We need a mounting plate for the buyer's autopilot and radios inside a survey boat, 200 a year. The air is damp and salty. Up to 1 kg sits on it, and a beaching stops the boat at 67 m/s².

It stands on four M4 posts, 84 mm apart across the boat and 77 mm fore and aft; take the middle of their tops as datum. A frame stands 63 mm ahead of it. The battery begins 77 mm aft and reaches 58 mm to each side. Foam walls stand 125 mm out on both sides.

The autopilot has M3 holes on a 30.5 mm square and belongs in the middle. Other boxes come in sizes we don't know. Two antenna leads arrive from aft, 87 mm either side of the centreline and 14 mm above the posts, and end in SMA bulkhead jacks for 6.5 mm holes. Power leads have to get down to the battery. Keep it light, as the boat is over its mass target.

One bent sheet does the whole job: a flat plate for the boxes and an upright edge for the jacks. I use 2 mm 5052 aluminium, laser-cut, folded once and anodised against the salt.

The plate is 190 mm wide and 114 mm long, which clears the frame ahead and the foam at the sides. Its aft edge turns up 26 mm. The jacks sit in that lip in line with the arriving leads, outside the battery's width, and the fold stiffens the edge they are tightened on.

Four 4.5 mm holes fit the posts. At 67 m/s² the full kilogram pushes with 67 N, about 17 N a post. The autopilot's four 3.4 mm holes are in the middle. On each side of them a window 48 mm square saves mass and lets the power leads down to the battery. On a bare 2 mm edge a lead that rubs can chafe through and short the battery, so I have slotted nylon edging for 2 mm sheet glued all round both windows before the plate goes into the boat. That takes 0.37 m and adds about 5 g; the slots let it follow the 5 mm corners. Its legs may reach 4 mm over the sheet at most: the autopilot's holes are 8.25 mm from the windows, and a 7 mm washer takes 3.5 mm of that. The edging stands about 1 mm proud, so an autopilot wider than the 39 mm left between the legs needs spacers under it. Four slots of 26 x 4 mm near the side edges take ties, so boxes of many sizes can be strapped on, as far as the plate has room. One under 48 mm both ways would drop into a window, and needs a piece of sheet under it.

CAD program (FreeCAD, mm):

```python
"""Electronics shelf.

x to port, y aft from the boat's bow tip, z up from the tops of the posts; their middle, the brief's datum, is at (0, 466.5, 0).
"""

import math

import FreeCAD as App
import Part
from FreeCAD import Vector

M4_HOLE = 4.5
M3_HOLE = 3.4
BEARER_Y = (428, 505, 620, 755)
BEARER_PITCH = 84
SHEET_T = 2
BEND_R = 2
CORNER_R = 5
SHELF_WINDOW = 48  # one each side of the autopilot, for the leads that run down to the pack; slotted nylon edging is glued round each
SHELF_W = 190
SHELF_FORE = 412
SHELF_AFT = 526
SHELF_LIP = 26
AUTOPILOT_PITCH = 30.5
JACK_X = 87
JACK_Z = 14
JACK_HOLE = 6.5
POSTS = [Vector(side * BEARER_PITCH / 2, y, 0) for y in BEARER_Y[:2] for side in (1, -1)]


def slot(x, y, length, width):
    """A slot through the sheet, long in y, centred on (x, y)."""
    r = width / 2
    h = length / 2 - r
    a, b = Vector(x + r, y - h, 0), Vector(x + r, y + h, 0)
    c, d = Vector(x - r, y + h, 0), Vector(x - r, y - h, 0)
    outline = Part.Wire([
        Part.LineSegment(a, b).toShape(),
        Part.Arc(b, Vector(x, y + length / 2, 0), c).toShape(),
        Part.LineSegment(c, d).toShape(),
        Part.Arc(d, Vector(x, y - length / 2, 0), a).toShape(),
    ])
    return Part.Face(outline).extrude(Vector(0, 0, SHEET_T))


def shelf_cutouts():
    middle = (BEARER_Y[0] + BEARER_Y[1]) / 2
    cutouts = [Part.makeCylinder(M4_HOLE / 2, SHEET_T, p) for p in POSTS]
    for i in (-1, 1):
        for j in (-1, 1):
            at = Vector(i * AUTOPILOT_PITCH / 2, middle + j * AUTOPILOT_PITCH / 2, 0)
            cutouts.append(Part.makeCylinder(M3_HOLE / 2, SHEET_T, at))
    for side in (-1, 1):
        corner = Vector(side * SHELF_W / 4 - SHELF_WINDOW / 2, middle - SHELF_WINDOW / 2, 0)
        window = Part.makeBox(SHELF_WINDOW, SHELF_WINDOW, SHEET_T, corner)
        uprights = [e for e in window.Edges if abs(e.Length - SHEET_T) < 1e-6]
        cutouts.append(window.makeFillet(CORNER_R, uprights))
    for i in (-1, 1):
        for j in (-1, 1):
            cutouts.append(slot(i * (SHELF_W - 24) / 2, middle + j * 25, 26, 4))  # for ties round the buyer's boxes
    return cutouts


def profile_point(y, z):
    return Vector(-SHELF_W / 2, y, z)


# both faces of the bend share one centre
outer_r = BEND_R + SHEET_T
bend_y = SHELF_AFT - outer_r
bend_z = outer_r
k = math.sqrt(0.5)

fore_bottom = profile_point(SHELF_FORE, 0)
outer_start = profile_point(bend_y, 0)
outer_mid = profile_point(bend_y + outer_r * k, bend_z - outer_r * k)
outer_end = profile_point(SHELF_AFT, bend_z)
lip_aft = profile_point(SHELF_AFT, SHELF_LIP)
lip_fore = profile_point(SHELF_AFT - SHEET_T, SHELF_LIP)
inner_start = profile_point(SHELF_AFT - SHEET_T, bend_z)
inner_mid = profile_point(bend_y + BEND_R * k, bend_z - BEND_R * k)
inner_end = profile_point(bend_y, SHEET_T)
fore_top = profile_point(SHELF_FORE, SHEET_T)

profile = Part.Wire([
    Part.LineSegment(fore_bottom, outer_start).toShape(),
    Part.Arc(outer_start, outer_mid, outer_end).toShape(),
    Part.LineSegment(outer_end, lip_aft).toShape(),
    Part.LineSegment(lip_aft, lip_fore).toShape(),
    Part.LineSegment(lip_fore, inner_start).toShape(),
    Part.Arc(inner_start, inner_mid, inner_end).toShape(),
    Part.LineSegment(inner_end, fore_top).toShape(),
    Part.LineSegment(fore_top, fore_bottom).toShape(),
])
shelf = Part.Face(profile).extrude(Vector(SHELF_W, 0, 0))

# the fore corners and the top corners of the lip are the only edges as short as the sheet is thick
corners = [e for e in shelf.Edges if abs(e.Length - SHEET_T) < 1e-6]
shelf = shelf.makeFillet(CORNER_R, corners)

shelf = shelf.cut(shelf_cutouts())
jacks = [
    Part.makeCylinder(JACK_HOLE / 2, SHEET_T, Vector(side * JACK_X, SHELF_AFT, JACK_Z), Vector(0, -1, 0))
    for side in (-1, 1)
]
shelf = shelf.cut(jacks)

result = shelf
Part.show(result)
```
